- Keeps water jets and dust from the live joints of a braking resistor, where its cable cores enter the case (IP65).
- Datum: the case's open end face, x inward, y across.
- Case: an aluminium cavity of 53.6 x 9.5 mm with 0.5 mm corner radii. Beside it, behind only 0.8 mm of metal, bolt holes reach to x = 8.4.
- Two PTFE-insulated cores, 2.1 mm across, enter at y = ±7.5. Each is welded to a bare nickel strip of 4 x 0.5 mm that comes up from inside.
- A mica wrap, 52.8 x 9.2 mm outside and 0.5 mm thick, starts level with the first bare metal.
- The floor is a ceramic plug and packed sand. Its depth can be set anywhere up to 16 mm.
- At least 10 mm must cover the bare metal.
- The case runs at about 155 °C; the insulation is tested at 2.5 kV AC.

The gaps round cores, strips and wrap are too irregular for a made gasket, so the seal is poured in place. It is a two-part silicone paste for 260 °C, metered in with the cable end up. It bonds to the primed walls and to the etched cores.

I make it 14 mm deep. Bare metal begins at x = 10.5, just over the 10 mm asked for. The last 3.5 mm holds the strips and the end of the mica wrap, with silicone both inside and outside the wrap, so the strips have no open path round its edge to the case.

The depth also carries the seal 5.6 mm past the bolt holes. If the thin metal there were ever breached, water would meet bonded silicone, not sand.

The fill is about 7 cm³. Inside the wrap, plug and packed sand form a shut floor, so the paste stays where it is metered. Outside it, a slit of 0.4 mm at the sides and 0.15 mm above and below runs on past the plug. Some paste can creep in there, so the fill is topped up to the end face before it cures.

The model, in build123d:

```python
"""Lead seal."""

from build123d import *

CAVITY_W, CAVITY_H, CAVITY_R = 53.6, 9.5, 0.5
SEAL_L, WELD_X = 14, 10.5  # bare metal begins 10.5 under the wet face, and the seal reaches past the bolt holes
PLUG_T, PLUG_GAP, FORMER_L = 3, 4, 73  # the former, the resistor's hot ceramic core, has a plug at each end; the gaps keep it off them and spread the sand
FORMER_X = SEAL_L + PLUG_T + PLUG_GAP
FAR_SEAL_X = FORMER_X + FORMER_L + PLUG_GAP + PLUG_T
LINER_PLIES, LINER_PLY, LINER_PLAY_W, LINER_PLAY_H = 5, 0.1, 0.8, 0.3  # play to slide in; the sand then presses it to the walls
LINER_T = LINER_PLIES * LINER_PLY
PLUG_W, PLUG_H, PLUG_R = CAVITY_W - LINER_PLAY_W - 2 * LINER_T, CAVITY_H - LINER_PLAY_H - 2 * LINER_T, 1.5
STRIP_T = 0.5
STRIP_W = 4
TAIL_Y = 7.5
CORE_D = 2.1


def make_liner():  # plies of mica paper, wrapped tight round both plugs
    with BuildPart() as liner:
        with BuildSketch(Plane.YZ.offset(WELD_X)):
            RectangleRounded(PLUG_W + 2 * LINER_T, PLUG_H + 2 * LINER_T, PLUG_R + LINER_T)
            RectangleRounded(PLUG_W, PLUG_H, PLUG_R, mode=Mode.SUBTRACT)
        extrude(amount=FAR_SEAL_X - WELD_X)
    return liner.part


with BuildPart() as seal:
    with BuildSketch(Plane.YZ):
        RectangleRounded(CAVITY_W, CAVITY_H, CAVITY_R)
    extrude(amount=SEAL_L)
    with BuildSketch(Plane.YZ), GridLocations(2 * TAIL_Y, 0, 2, 1):
        Circle(CORE_D / 2)
    extrude(amount=WELD_X, mode=Mode.SUBTRACT)
    with BuildSketch(Plane.YZ.offset(WELD_X)), GridLocations(2 * TAIL_Y, 0, 2, 1):
        Rectangle(STRIP_W, STRIP_T)
    extrude(amount=SEAL_L - WELD_X, mode=Mode.SUBTRACT)
    add(make_liner(), mode=Mode.SUBTRACT)

result = seal.part
```
